- Carries the two rear suction feet of a wall-walking robot and ties them to its spine.
- Datum: the spine's centreline at its underside, on the line of the feet; x to the rear, y across, z away from the skin.
- Spine: a steel bar 50 wide and 19 high, with 5.5 mm screw holes at x 0, y ±12.
- Feet: 10 mm threaded shanks at y ±178, their shoulders facing up at z 8.
- At z 14 sit an air manifold, held at (−12.5, −36) and (−12.5, 60), and a circuit plate, held at (7.5, −133) and (7.5, −95), all M4. Two M5 × 0.5 coaxial couplers stand at (7.5, 130) and (7.5, 142).
- Load per foot: up to 400 N of push, 196 N of pull.
- Room: passing cups come as near as x −22. Stay above z −15.
- Outdoor and hangar use; one a year.

The load is bending: a foot pushes with 400 N far outside the spine. A flat bar stiff enough at the middle would be needlessly heavy at the tips, so I mill a T from 6061 bar. The flange is 6 mm thick, which fits between the feet's shoulders and the manifold's seat. It is 36 mm wide, 4 mm clear of the passing cups, and narrows to 10 mm radius tips.

A 6 mm web under it tapers to nothing toward each foot, as the bending moment does.

The spine drops into a saddle 50.1 mm wide, whose cheeks keep the beam square. Two M5 threads go through the 8 mm floor. The floor is weakest at these holes: at most 400 × 153 / 331 = 185 MPa, against 276 MPa at yield. One piece a year justifies no forging or casting.

CAD program (FreeCAD, mm):

```python
"""Tail beam. Here z = 0 is the flange's top face, 14 above the datum at the spine's underside; x and y are the same."""

import FreeCAD as App
import Part
from FreeCAD import Vector
import math

BOTH = (-1, 1)

# thread diameters
M4 = 4
M5 = 5
M5_FINE = 5
M10_FINE = 10

TAIL_Y = 178
SPINE_W = 50
SPINE_Z = 44
SPINE_SCREW_Y = 12
TAIL_TOP = 58
TAIL_FIXING = [(-12.5, y) for y in (-36, 60)]
BOARD_AT = (279, -114)
JUNCTION_FIXING = [(7.5, BOARD_AT[1] + s * 19) for s in BOTH]
FLANGE_T, FLANGE_HALF, FLANGE_KNEE, TIP_R = 6, 18, 62, 10
WEB_T, WEB_END, BOSS_HALF, TAIL_DEPTH, WEB_FILLET = 6, 166, 31, 22, 4
SADDLE_W, SADDLE_DEPTH = SPINE_W + 0.1, TAIL_TOP - SPINE_Z
TIP_LEAN = math.atan2(FLANGE_HALF, TAIL_Y - FLANGE_KNEE) - math.asin(TIP_R / math.hypot(FLANGE_HALF, TAIL_Y - FLANGE_KNEE))
TIP = (TIP_R * math.cos(TIP_LEAN), TAIL_Y + TIP_R * math.sin(TIP_LEAN))
TAIL_OUTLINE = [p for s in BOTH for p in [(s * FLANGE_HALF, s * FLANGE_KNEE), (s * TIP[0], s * TIP[1]), (-s * TIP[0], s * TIP[1], -TIP_R), (-s * FLANGE_HALF, s * FLANGE_KNEE)]]
# the boss and the web, with fillets where they meet
UNDER_OUTLINE = [p for s in BOTH for p in [
    (s * FLANGE_HALF, s * BOSS_HALF),
    (s * (WEB_T / 2 + WEB_FILLET), s * BOSS_HALF),
    (s * WEB_T / 2, s * (BOSS_HALF + WEB_FILLET), WEB_FILLET),
    (s * WEB_T / 2, s * WEB_END),
    (-s * WEB_T / 2, s * WEB_END),
    (-s * WEB_T / 2, s * (BOSS_HALF + WEB_FILLET)),
    (-s * (WEB_T / 2 + WEB_FILLET), s * BOSS_HALF, WEB_FILLET),
    (-s * FLANGE_HALF, s * BOSS_HALF)]]
BULKHEAD_AT = [(7.5, y) for y in (130, 142)]
# name, mouths, diameter, depth
TAIL_BEAM_HOLES = [
    ("Coax bulkheads", [(x, y, 0) for x, y in BULKHEAD_AT], M5_FINE, FLANGE_T),
    ("Leg studs", [(0, s * TAIL_Y, 0) for s in BOTH], M10_FINE + 0.2, FLANGE_T),
    ("Spine screws", [(0, s * SPINE_SCREW_Y, -SADDLE_DEPTH) for s in BOTH], M5, TAIL_DEPTH - SADDLE_DEPTH),
    ("Manifold and plate screws", [(x, y, 0) for x, y in TAIL_FIXING + JUNCTION_FIXING], M4, FLANGE_T)]


def outline(points, z):
    """A closed face through points; a third number is the radius of the arc that arrives there (clockwise if positive)."""
    edges = []
    for a, b in zip(points, points[1:] + points[:1]):
        start, end = Vector(a[0], a[1], z), Vector(b[0], b[1], z)
        if len(b) > 2:
            chord = end - start
            rise = abs(b[2]) - math.sqrt(b[2] ** 2 - (chord.Length / 2) ** 2)
            left = Vector(-chord.y, chord.x, 0) / chord.Length
            middle = (start + end) / 2 + left * math.copysign(rise, b[2])
            edges.append(Part.Arc(start, middle, end).toShape())
        else:
            edges.append(Part.LineSegment(start, end).toShape())
    return Part.Face(Part.Wire(edges))


def drill(shape, rows):
    for name, at, d, depth in rows:
        for x, y, z in at:
            shape = shape.cut(Part.makeCylinder(d / 2, depth, Vector(x, y, z - depth)))
    return shape


flange = outline(TAIL_OUTLINE, -FLANGE_T).extrude(Vector(0, 0, FLANGE_T))
under = outline(UNDER_OUTLINE, -TAIL_DEPTH).extrude(Vector(0, 0, TAIL_DEPTH - FLANGE_T))
beam = flange.fuse(under).removeSplitter()

for s in BOTH:  # the web tapers to nothing
    taper = [(s * (BOSS_HALF + WEB_FILLET), -TAIL_DEPTH), (s * WEB_END, -FLANGE_T), (s * WEB_END, -TAIL_DEPTH)]
    corners = [Vector(-WEB_T, y, z) for y, z in taper]
    face = Part.Face(Part.makePolygon(corners + corners[:1]))
    beam = beam.cut(face.extrude(Vector(2 * WEB_T, 0, 0)))

beam = beam.cut(Part.makeBox(4 * FLANGE_HALF, SADDLE_W, SADDLE_DEPTH, Vector(-2 * FLANGE_HALF, -SADDLE_W / 2, -SADDLE_DEPTH)))
beam = drill(beam, TAIL_BEAM_HOLES)

result = beam.removeSplitter()
Part.show(result)
```
